- Closes a laser head's fibre socket in transport and storage.
- Datum: the socket's front face, which the part must seat on.
- Socket: a ground bore of 20 mm, with a clear depth of 48 mm. It must not be scratched.
- Six 4 mm balls at 8.5 mm lock it. A sprung sleeve with a 5 degree wedge drives them in; it stops on a ring with this part, and 1.5 mm short of the ring with a fibre plug. Locked, they reach in to 9.15 mm from the axis; open, they leave just over 10 mm free. They must not dent the part in months of storage.
- Sprung pins at 39.2 and 45.2 mm press on it with 1.1 N and stand at 9.3 mm from the axis when free. They must slide up onto it, and the circuit between them must stay open.
- A rubber boot's lip, 35.2 mm unstretched, closes round it between 1 and 2.3 mm ahead of the datum, and is pulled off over it.
- Drawn out by fingers. 500 a year.

The plug must insulate, spare a ground bore and keep its shape, so it is turned from acetal rod.

Its nose is 19.9 mm across and 47.7 mm long, which leaves 0.1 mm in the bore and 0.3 mm at the bottom. A 25 degree taper brings the tip down to 17.9 mm, low enough to get under the sprung pins.

The groove's root is 18 mm, so the locked balls stay 0.15 mm off it. Its 25 degree flank starts 8.71 mm from the seat. That leaves about 0.1 mm of end play, and the balls hold the plug without pressing on it in storage.

A 36 mm collar seats on the socket and takes the boot's lip. The 37 mm head gives fingers a grip, with a V behind it, and is only slightly larger than the collar so that the boot passes. A 14.5 mm bore lightens the nose by about 12 g and leaves 1.75 mm of wall at the groove.

CAD program (build123d, mm):

```python
"""Dust plug. z = 0 is the head's outer face, and z runs toward the tip; the socket's front face, the datum, is at z = 9.5.
SEAT_AT and PLUG_AT are stations on the laser head's axis."""

from math import cos, radians, tan
from build123d import *

EDGE = 0.3  # broken edges
SEAT_AT = -46
BALL_D = 4
BALL_Z = 8.5
BALL_R = 11.15
BALL_HOLE_D = 4.05
WEDGE_ANGLE = 5
WEDGE_SEATED = 1.5  # a fibre plug stops the sleeve so far short of its ring: its flank may lie 0.28 off either way
RAMP_ANGLE = 25  # sleeve and plug alike: the balls run free even unlubricated, up to a friction of 0.63
PLUG_AT, PLUG_HEAD_D, PLUG_HEAD_L, PLUG_CHAMFER, PLUG_BACK_CHAMFER = -55.5, 37, 6.7, 2.3, 1.6
PLUG_COLLAR_D, PLUG_NOSE_D, PLUG_NOSE_L = 36, 19.9, 47.7
PLUG_GROOVE_D, PLUG_GROOVE_FLAT = 18, 1.6
PLUG_PLAY = 0.4  # its flank lies so much nearer the tip than a fibre plug's, and the balls don't dent it
PLUG_TIP_D, PLUG_HOLLOW_D, PLUG_HOLLOW_L = 17.9, 14.5, 50
PLUG_SEAT_Z = SEAT_AT - PLUG_AT
PLUG_L = PLUG_SEAT_Z + PLUG_NOSE_L
DRILL_POINT = 118
UPWARD, DOWNWARD = (Align.CENTER, Align.CENTER, Align.MIN), (Align.CENTER, Align.CENTER, Align.MAX)


def step(d, z0, z1, mode=Mode.ADD):
    """A turned diameter between two planes."""
    with Locations((0, 0, min(z0, z1))):
        Cylinder(d / 2, abs(z1 - z0), align=UPWARD, mode=mode)


def half_section(*points):
    """A closed outline of (radius, z) to revolve."""
    with BuildSketch(Plane.XZ) as section:
        with BuildLine():
            Polyline(*points, close=True)
        make_face()
    return section.sketch


def rims(builder, *places):
    """The circular edges at (diameter, z)."""
    circles = builder.edges().filter_by(GeomType.CIRCLE)
    return [e for e in circles for d, z in places if abs(e.radius - d / 2) < 1e-4 and (e.arc_center - Vector(0, 0, z)).length < 1e-4]


def point_length(d):
    return d / 2 / tan(radians(DRILL_POINT / 2))


def drilling(d, depth, thread_d=None, thread_l=0):
    """A drilled hole from z = 0 down, with the drill's point and its tapped length."""
    tapped = [(thread_d / 2, 0), (thread_d / 2, -thread_l), (d / 2, -thread_l)] if thread_d else [(d / 2, 0)]
    with BuildPart() as hole:
        revolve(half_section((0, 0), *tapped, (d / 2, -depth), (0, -depth - point_length(d))), Axis.Z)
    return hole.part


def fibre_flank_z():
    """Foot of a fibre plug's flank behind its collar, with the sleeve seated and the balls against the mouth's side of their holes."""
    flank, wedge, shift = radians(RAMP_ANGLE), tan(radians(WEDGE_ANGLE)), (BALL_HOLE_D - BALL_D) / 2
    ball_r = BALL_R + (WEDGE_SEATED + shift) * wedge
    return BALL_Z - shift + (PLUG_GROOVE_D / 2 + BALL_D / 2 / cos(flank) - ball_r) / tan(flank)


def lock_groove():
    """Corners of the plug's groove, from the tip's side. The balls catch that flank when the plug is pulled, after about 0.1 of play."""
    nose_r, root_r, foot = PLUG_NOSE_D / 2, PLUG_GROOVE_D / 2, PLUG_SEAT_Z + fibre_flank_z() + PLUG_PLAY
    run = (nose_r - root_r) / tan(radians(RAMP_ANGLE))
    return [(nose_r, foot + run), (root_r, foot), (root_r, foot - PLUG_GROOVE_FLAT), (nose_r, foot - PLUG_GROOVE_FLAT - run)]


def plug_neck():
    """Corners of the V between the plug's collar and its head, from the collar's side."""
    root_r = PLUG_HEAD_D / 2 - PLUG_BACK_CHAMFER
    return [(PLUG_COLLAR_D / 2, PLUG_HEAD_L + PLUG_COLLAR_D / 2 - root_r), (root_r, PLUG_HEAD_L), (PLUG_HEAD_D / 2, PLUG_HEAD_L - PLUG_BACK_CHAMFER)]


hollow, tip_l = drilling(PLUG_HOLLOW_D, PLUG_HOLLOW_L), (PLUG_NOSE_D - PLUG_TIP_D) / 2 / tan(radians(RAMP_ANGLE))
with BuildPart() as plug:
    step(PLUG_HEAD_D, 0, PLUG_HEAD_L)
    chamfer(rims(plug, (PLUG_HEAD_D, 0)), PLUG_CHAMFER)
    chamfer(rims(plug, (PLUG_HEAD_D, PLUG_HEAD_L)), PLUG_BACK_CHAMFER)
    step(PLUG_COLLAR_D, PLUG_HEAD_L, PLUG_SEAT_Z)
    step(PLUG_NOSE_D, PLUG_SEAT_Z, PLUG_L - tip_l)
    with Locations((0, 0, PLUG_L)):
        Cone(PLUG_NOSE_D / 2, PLUG_TIP_D / 2, tip_l, align=DOWNWARD)
        add(hollow, mode=Mode.SUBTRACT)
    revolve(half_section(*lock_groove()), Axis.Z, mode=Mode.SUBTRACT)
    revolve(half_section(*plug_neck()), Axis.Z, mode=Mode.SUBTRACT)
    chamfer(rims(plug, (PLUG_COLLAR_D, PLUG_SEAT_Z)), EDGE)

result = plug.part
```
